- Anchors a cable post that stands on a 4 mm sheet plate above a robot's elbow. It lies under the plate and takes the post's stud.
- Datum: the post's axis and the plate's underside.
- Stud: M12, reaching 17 mm below the plate.
- The post's foot is 28 mm across, and side pull on it lifts the stud with up to 1.6 kN.
- Two cast pillars hold the plate up. Their flat sides are 31 mm from the axis on one side and 51 mm on the other.
- The post must not work loose by turning its anchor.
- 800 a year, indoors.

A 4 mm plate cannot hold an M12 thread or take a rocking post on its own. The block supplies the thread and clamps the sheet from below over 50 x 50 mm, well beyond the post's 28 mm foot.

It is 20 mm thick, so all 17 mm of the stud find thread and the end stays inside. At 1.6 kN the thread is hardly loaded.

The square shape keeps it from turning far. Its sides are 25 mm from the axis and clear the nearer pillar by 6 mm, but its corners are 35 mm out and strike that pillar at 31 mm, after a turn of 16°. Such a turn can back the thread off by 1.75 x 16 / 360 = 0.08 mm, and the short stud stretches only about 0.01 mm, so the shape alone does not keep the post tight. The stud must go in with thread lock.

It is sawn from S235 flat bar, then drilled and tapped through in a jig and painted. No face needs milling.

CAD program (OpenSCAD, mm):

```openscad
// Mast block, the anchor of the cable post. The post's axis is z; the block's underside lies at z = 0 and the plate's underside at z = 20.

$fn = 96;

MAST_BLOCK = 50;
MAST_BLOCK_T = 20;
MAST_HOLE = 12;  // M12, tapped through

eps = 0.01;

difference() {
    translate([-MAST_BLOCK / 2, -MAST_BLOCK / 2, 0])
        cube([MAST_BLOCK, MAST_BLOCK, MAST_BLOCK_T]);
    translate([0, 0, -eps])
        cylinder(d = MAST_HOLE, h = MAST_BLOCK_T + 2 * eps);
}
```
